- Upright that carries one end of a gymnast robot's fixed bar. Datum: top of the steel base plate on which it stands.
- The bar's axis is 749 mm up and 10 mm in front of the post's front face. Its bracket, 8 mm wide and 25 mm high, is held by two M3 screws from the front, 8.5 mm above and below that axis.
- A 25 mm square steel stub joins the back, its axis 663.5 mm up. A steel side brace and a low cross rail join it too, and a cap closes the top. All are welded on; a 6 mm hole in the base plate, under the post's centre, lets the air out.
- The post's centre is 78 mm from the stand's middle; the robot swings past up to 51 mm from the middle.
- Load: 80 N at the bar, in any direction across it.
- Dry room. Two a year.

The post must hold 80 N at 749 mm and give two small screws a thread. I saw it from 25 x 25 x 3 mm S235 tube, 766 mm long, which welds readily to base, stub and brace. Even without its braces it would see 80 x 749 = 60 N m at the foot, or about 35 MPa, so strength is not what sets the wall.

The screws do. A 3 mm wall gives M3 one diameter of thread, so the bracket needs no nuts inside a closed tube. The two holes go through the front wall only, at 740.5 and 757.5 mm. They are tapped after welding, because heat pulls the frame and the bar has to lie level. The tube's inner face is 65.5 mm from the middle, which leaves the robot 14.5 mm.

The model, in build123d:

```python
"""Post."""

from build123d import *

TUBE, TUBE_R = 25, 2
TUBE_WALL = 3  # one diameter of thread for the brackets' screws
POST_H = 770
CAP_T = 4
BAR_H = 749
BRACKET_PITCH = 17
POST_L = POST_H - CAP_T
UP = (Align.CENTER, Align.CENTER, Align.MIN)


def hole(at, along, d, depth):
    with Locations(Plane(at, z_dir=along)):
        Cylinder(d / 2, depth, align=UP, mode=Mode.SUBTRACT)


def tube_section():
    with BuildSketch() as sketch:
        RectangleRounded(TUBE, TUBE, TUBE_R)
        Rectangle(TUBE - 2 * TUBE_WALL, TUBE - 2 * TUBE_WALL, mode=Mode.SUBTRACT)
    return sketch.sketch


with BuildPart() as post:
    extrude(tube_section(), POST_L)
    for s in (-1, 1):
        hole((0, -TUBE / 2, BAR_H + s * BRACKET_PITCH / 2), (0, 1, 0), 3, TUBE_WALL)  # M3

result = post.part
```
